This plate ties together the roots of a drone's six arms, above the tubes. Datum is the body's centre, arms every 60 degrees from +x. Each arm pushes inward with 1.0 kN at full thrust.

On each arm's line, the clamp under the plate has two 5.6 mm dowels, 1.5 mm high with the upper 0.6 mm tapered, at 118 mm out and 20.5 mm to either side. M3 screws pass through these dowels, at 158 mm out and 20.5 mm to either side, and at 138 mm on the line. A 7 mm canopy post passes at 159 mm.

Also to carry: four dampers in 6.5 mm holes at radius 84 mm (30, 150, 210, 330 degrees), and two receivers on M3 screws at x ±22, y -120 and -148. Hands must reach a 130 mm board below the centre and a 50 x 20 mm fuse at y 108. Leads rise at radius 112 mm, at 150 and 330 degrees.

The surrounding wall stands 164 mm out at each arm, 166 mm at y's ends, and draws in to about (±132, ±60). We need 2,000 a year, at low cost.

The plate works as a strut, so it stays flat and in one piece round the openings. Carbon laminate would be lighter; 5052 sheet, laser-cut and anodised, is cheaper. At 1.5 mm the straight 0.9 mm of an arm's two dowels presses on it with 1,000 / (2 x 5.6 x 0.9) = 99 MPa, about half the alloy's yield.

Only the dowels locate. Their slots are 5.8 mm along the arm, to take the thrust, and 6.4 mm across it, so that six clamps can't fight over the plate. The other clamp screws get 4.5 mm holes.

A 150 mm opening gives access to the board, and a 56 x 26 mm window to the fuse. Two of the four 36 mm holes at radius 112 mm pass the leads; the damper holes keep webs of about 6 mm to them and to the centre opening. Each canopy post stands in a 12 mm notch, open at the edge. The outline runs 2 mm inside the wall.

The model, in CadQuery:

```python
"""Upper plate. x and y are from the body's centre; z = 0 is the plate's underside, 24 mm above the tubes' axes."""

from math import cos, radians, sin
import cadquery as cq

ARMS = 6
BODY_R, BODY_END, END_FLAT = 167, 169, 22
SIDE_FACE, WAIST, CORNER_FACE, REAR_FACE, FRONT_FACE = 33, (135, 60), 35, 43, 39
FUSE = (50, 20, 18)
FUSE_Y = 108
CANOPY_SCREW_R = 159
SADDLE_X = (118, 158)
CLAMP_BOLT_Y = 20.5
DOWEL_PLAY = 0.2
CLAMP_SCREWS = [(x, s * CLAMP_BOLT_Y) for x in SADDLE_X for s in (1, -1)]
CLAMP_LOCK_X = sum(SADDLE_X) / 2
PLATE_T = 1.5
PLATE_INSET = 4.5
PLATE_DOWEL = 5.6
WELL_D = 150
PLATE_DOWELS, PLATE_SLOT, PLATE_CLEAR = CLAMP_SCREWS[:2], 6.4, 4.5  # only the inner pair of each clamp locates, and only along the arm
GNSS_AT = [(s * 22, -134) for s in (-1, 1)]  # the receivers, toward -y, as far as can be from the battery's leads, which come in at +y
DAMPER_R = 84
DAMPER_NECK = 6.5
POST_ANGLES = (30, 150, 210, 330)
UNIT_SCREW = 14


def turned(x, y, angle):
    return x * cos(radians(angle)) - y * sin(radians(angle)), x * sin(radians(angle)) + y * cos(radians(angle))


AROUND = [cq.Location(cq.Vector(0, 0, 0), cq.Vector(0, 0, 1), 360 / ARMS * k) for k in range(ARMS)]


def body_plan(inset):
    """Outline of body and canopy: a flat face for each arm, a waist between them, and bowed ends."""
    right = [turned(BODY_R, REAR_FACE, 60), turned(BODY_R, -CORNER_FACE, 60), WAIST, (BODY_R, SIDE_FACE), (BODY_R, -SIDE_FACE),
             (WAIST[0], -WAIST[1]), turned(BODY_R, CORNER_FACE, -60), turned(BODY_R, -FRONT_FACE, -60)]
    edges = []
    for s in (1, -1):
        points = [cq.Vector(s * x, y, 0) for x, y in right]
        edges += [cq.Edge.makeLine(a, b) for a, b in zip(points, points[1:])]
        edges.append(cq.Edge.makeLine(cq.Vector(-END_FLAT, s * BODY_END, 0), cq.Vector(END_FLAT, s * BODY_END, 0)))
        for p in (points[0], points[-1]):
            start = cq.Vector(s * END_FLAT, BODY_END * p.y / abs(p.y), 0)
            edges.append(cq.Edge.makeTangentArc(start, cq.Vector(s, 0, 0), p))
    face = cq.Face.makeFromWires(cq.Wire.assembleEdges(edges))
    face = face.fillet2D(8, [v for v in face.Vertices() if abs(v.X) > END_FLAT + 1])
    return face.outerWire().offset2D(-inset)[0]


GNSS_POINTS = [(x, y + s * UNIT_SCREW) for x, y in GNSS_AT for s in (1, -1)]
DECK_POINTS = [turned(DAMPER_R, 0, a) for a in POST_ANGLES]

plate = (
    cq.Workplane("XY")
    .add(body_plan(PLATE_INSET))
    .toPending()
    .extrude(PLATE_T)
    .polarArray(CANOPY_SCREW_R + 3, 0, 360, ARMS)
    .slot2D(18, 12)
    .cutThruAll()
    .pushPoints([(0, 0)])
    .circle(WELL_D / 2)
    .cutThruAll()
    .pushPoints([(0, FUSE_Y)])
    .rect(FUSE[0] - 6, FUSE[1] - 6)
    .offset2D(6)
    .cutThruAll()
    .pushPoints([turned(112, 0, a) for a in POST_ANGLES])
    .circle(18)
    .cutThruAll()
    .pushPoints([turn * cq.Location(cq.Vector(x, y, 0)) for turn in AROUND for x, y in PLATE_DOWELS])
    .slot2D(PLATE_SLOT, PLATE_DOWEL + DOWEL_PLAY, 90)
    .cutThruAll()
    .pushPoints([turned(x, y, 360 / ARMS * k) for k in range(ARMS) for x, y in [*CLAMP_SCREWS[2:], (CLAMP_LOCK_X, 0)]])
    .circle(PLATE_CLEAR / 2)
    .cutThruAll()
    .pushPoints(DECK_POINTS)
    .circle(DAMPER_NECK / 2)
    .cutThruAll()
    .pushPoints(GNSS_POINTS)
    .circle(1.7)
    .cutThruAll()
)

result = plate
```
